Holds the gear motor that turns a film coater's drive screw. It must let the motor be changed from below.

- Datum: the motor's axis at its front face; y points along the shaft, z up.
- Motor: 42 in diameter, 102 long, 0.57 kg, reaction torque 0.3 N m. Its front has a boss 25 in diameter and 2.5 long, and four M3 threads on a 35 circle at 45°.
- A frame member offers a downward face at z −32, in a rebate 60.1 wide and 4 deep that runs from y 11 to y 31. Two M4 threads open downward there, at x ±22.5, y 19. Between them a bay 30 wide, from y 11 to y 26, goes right through the member; the motor's half of the coupling comes down through it.
- A coupling 25 in diameter starts at y 5.
- Dry interior, room temperature. One per machine, 200 machines a year.

An angle folded from 2 mm DC01 does this with one bend. It is laser-cut, so the boss hole and the screw holes come from the same cut, and it is zinc plated.

The foot is 60 wide, so the sides of the rebate set it square and in line. It lies flat against the face at z −32, and two screws from below hold it; with those out, motor and bracket drop together. The boss sits in a hole of 25.2, which centres the motor, and the M3 screws only clamp. Their heads lie outside the coupling.

The motor's middle hangs about 70 mm from the foot's screws. 5.6 N × 70 mm on the 51 mm of sheet left beside the holes is about 12 MPa, so 2 mm is ample. The plate rises 24 above the axis, just past the motor's body, with its corners rounded at 8.

The part in CadQuery (millimetres):

```python
"""Motor bracket. The origin is in the plane of the motor's front face, on the foot's underside, 34 below the motor's axis; y points along the shaft, z up."""

import cadquery as cq

SIDES = (-1, 1)  # left, right
M3 = 3
M4 = 4
CLEARANCE = {3: 3.4, 4: 4.5, 5: 5.5, 6: 6.6, 8: 9}  # ISO 273, medium
BOTTOM = 40  # underside above the bench
SHEET, PLATE = 1.2, 2  # skins; brackets. Each is bent at an inside radius of one thickness
FLOOR = BOTTOM + SHEET
MEMBER_T = 12
SEAT = 1
MEMBER_TOP = FLOOR + MEMBER_T
FRAME_Z = MEMBER_TOP - SEAT
SPIGOT_PLAY = 0.2
PILLOW_AXIS = 25
MOTOR_BOSS = 25
MOTOR_PCD = 35
MOUNT_W, MOUNT_H, MOUNT_FOOT = 60, 58, 26
MOUNT_R, MOUNT_PITCH, MOUNT_HOLE_Y = 8, 45, 19
REBATE_H = 4
AXIS_Z, MOUNT_Z = FRAME_Z + PILLOW_AXIS, FLOOR + REBATE_H - PLATE
MOTOR_SCREWS = [(i * MOTOR_PCD / 8**0.5, j * MOTOR_PCD / 8**0.5) for i in SIDES for j in SIDES]

bracket = (
    cq.Workplane("YZ")
    .polyline([(0, 0), (MOUNT_FOOT, 0), (MOUNT_FOOT, PLATE), (PLATE, PLATE), (PLATE, MOUNT_H), (0, MOUNT_H)])
    .close()
    .extrude(MOUNT_W / 2, both=True)
    .edges("|X and <Y and <Z")
    .fillet(2 * PLATE)
    .edges(cq.selectors.NearestToPointSelector((0, PLATE, PLATE)))
    .fillet(PLATE)
    .edges("|Y and >Z")
    .fillet(MOUNT_R)
)

motor_holes = (
    cq.Workplane("XZ", origin=(0, 0, AXIS_Z - MOUNT_Z))
    .circle((MOTOR_BOSS + SPIGOT_PLAY) / 2)  # it centres the motor
    .pushPoints(MOTOR_SCREWS)
    .circle(CLEARANCE[M3] / 2)
    .extrude(-PLATE)
)
foot_holes = (
    cq.Workplane("XY", origin=(0, MOUNT_HOLE_Y, 0))
    .rarray(MOUNT_PITCH, 1, 2, 1)
    .circle(CLEARANCE[M4] / 2)
    .extrude(PLATE)
)

result = bracket.cut(motor_holes).cut(foot_holes)
```
